Two code cameras look along a vehicle's spin axis, one up at the load and one down at the floor. Design what holds them. Datum: the spin axis, and the top face of the aluminium plate you stand on.

That plate has a 110 mm hole on the axis, for the lower camera. It offers M5 threads at x = ±35, y = ±82 and two 5 mm dowels at x = 0, y = ±82.

Each camera has a body 70 square and 65 long, on a foot 96 x 30 with two 4.5 mm holes 84 apart. The upper one stands 90 above the datum. The lower one hangs back to back with it, turned by 90 degrees. A cable leaves each at the side.

For cleaning, the whole assembly must lift out upward through a round opening of 224, and go back without new calibration. Cameras weigh 235 g each; expect floor shocks. One per vehicle, 200 a year.

Both cameras can share one wall, so I fold a simple bridge from 3 mm S235: two feet, two legs and a top at 90. Laser and press brake suit 200 a year. The load is only half a kilogram; the thickness is for stiffness, as a tilt of the top moves the point at which a camera looks.

The legs are 124 apart inside, which leaves room beside the lower camera's 96 mm foot. The open ends let the lower camera's cable out.

The feet reach to 94 each way and the bridge is 110 wide. Its corners then lie on a circle of 218, which passes the 224 opening.

Repeatability comes from the dowels. One has a round hole, reamed after folding; the other has a short slot along the line between them, so the fold's error in width cannot jam it. The four foot holes have clearance. Four holes of 5.4 on a circle of 84 take pressed-in M4 nuts, two for each camera.

The model, in CadQuery:

```python
"""Camera bracket."""

import cadquery as cq

STOUT_T, STOUT_R = 3, 3  # stout folded brackets
BASE_Z = 25
BASE_T = 5
FLOOR = BASE_Z + BASE_T
RIB_H = 40
RIB_TOP = FLOOR + RIB_H
LIFT_BASE_T = 40
LIFT_Z = RIB_TOP + LIFT_BASE_T
TOWER_TOP = 200
TOWER_W = 110
TOWER_Y = 62
TOWER_FOOT = (35, 82)
CAMERA_FIX = 42
CLEAR = {3: 3.4, 4: 4.5, 5: 5.5, 6: 6.6, 8: 9, 10: 11}
CLINCH_HOLE = {4: 5.4, 5: 6.4}


def mirrored(points):
    """The points, then their images across x = 0 in reverse order."""
    return [*points, *[(-x, y) for x, y in reversed(points)]]


def hat(half, height, reach, thickness):
    """Two feet on y = 0 out to reach, and a bridge whose inside is 2 x half wide and height high."""
    outside = [(reach, 0), (reach, thickness), (half + thickness, thickness), (half + thickness, height + thickness)]
    inside = [(-half, 0), (-half, height)]
    return cq.Workplane("YZ").polyline(mirrored(outside) + mirrored(inside)).close()


TOWER_DOWELS = [(0, TOWER_FOOT[1]), (0, -TOWER_FOOT[1])]
TOWER_H = TOWER_TOP - LIFT_Z

bracket = hat(TOWER_Y, TOWER_H - STOUT_T, TOWER_FOOT[1] + 12, STOUT_T).extrude(TOWER_W / 2, both=True)

# insides of the bends, then their outsides
bracket = (
    bracket.edges("|X")
    .filter(lambda e: abs(e.Center().y) < TOWER_FOOT[1] and 1 < e.Center().z < TOWER_H - 1)
    .fillet(STOUT_R)
)
bracket = (
    bracket.edges("|X")
    .filter(lambda e: abs(e.Center().y) < TOWER_FOOT[1] and not 1 < e.Center().z < TOWER_H - 1)
    .fillet(STOUT_R + STOUT_T)
)

bracket = (
    bracket.copyWorkplane(cq.Workplane("XY"))
    .rarray(2 * TOWER_FOOT[0], 2 * TOWER_FOOT[1], 2, 2)
    .circle(CLEAR[5] / 2)
    .cutBlind(STOUT_T)
    .pushPoints(TOWER_DOWELS[:1])
    .circle(5 / 2)
    .cutBlind(STOUT_T)
    # Clocks the piece on its second dowel, and leaves the distance to the first one free.
    .pushPoints(TOWER_DOWELS[1:])
    .slot2D(5.1 + 2, 5.1, 90)
    .cutBlind(STOUT_T)
    .polarArray(CAMERA_FIX, 0, 360, 4)
    .circle(CLINCH_HOLE[4] / 2)
    .cutBlind(TOWER_H)
)

result = bracket
```
